We want to assemble a small computer and its neighbours outside their sealed box, then drop them in as one piece. Your part carries them.

The box is 294 × 194 inside, with a 14 mm round post in each corner, centred at (±142, ±92) from the middle. Four bosses with M4 threads stand at (±125, ±60). The computer fixes with M2.5 on 58 × 49, centred at (-45, 15). Three light units are taped down: a modem, 64 × 75, at (87, -47); a disk, 60 × 32, at (-20, 66); and a receiver, 44 × 36, at (-112, -36). Together they weigh about 0.3 kg. The air is dry, but the box rolls with the sea. 24 a year.

The load is only 0.3 kg, so a flat plate is enough: 1.5 mm 5052, laser cut, with no bends. It is 284 × 170 mm, which leaves 5 mm at the ends and 12 mm at the sides for lowering it in.

A square corner would touch the box's round posts. Clipping each corner by 16 mm leaves about 9 mm there.

Four 4.5 mm holes meet the bosses. The computer stands on four M2.5 standoffs pressed into the plate, so its screws need no nuts below. The taped units need only flat metal, and each has it under its whole base.

Two windows, 120 × 50 and 84 × 70 mm, lie between those units and take out nearly 50 g. All window corners are rounded to 8 mm.

The model, in CadQuery:

```python
"""Box plate."""

import cadquery as cq

M4_HOLE = 4.5
WINDOW_CORNER = 8
STANDOFF_D = 4.2
BOX_BOSSES = (250, 120)
BOX_PLATE, BOX_PLATE_CLIP = (284, 170, 1.5), 16
BOX_PLATE_WINDOWS = (((-18, -48), (120, 50)), ((68, 36), (84, 70)))
COMPUTER_AT = (-45, 15)
COMPUTER_GRID = (58, 49)
BOTH = (-1, 1)


def grid(width, depth, centre=(0, 0)):
    return [(centre[0] + sx * width / 2, centre[1] + sy * depth / 2) for sx in BOTH for sy in BOTH]


def window(at, size):
    """A cutter for one opening, given as (middle, size)."""
    return (
        cq.Workplane("XY")
        .box(*size, BOX_PLATE[2], centered=(True, True, False))
        .edges("|Z")
        .fillet(WINDOW_CORNER)
        .translate((*at, 0))
    )


plate = (
    cq.Workplane("XY")
    .box(*BOX_PLATE, centered=(True, True, False))
    .edges("|Z")
    .chamfer(BOX_PLATE_CLIP)
    .faces(">Z")
    .workplane(origin=(0, 0, 0))
    .pushPoints(grid(*BOX_BOSSES))
    .hole(M4_HOLE)
    .pushPoints(grid(*COMPUTER_GRID, COMPUTER_AT))
    .hole(STANDOFF_D)
)

for at, size in BOX_PLATE_WINDOWS:
    plate = plate.cut(window(at, size))

result = plate
```
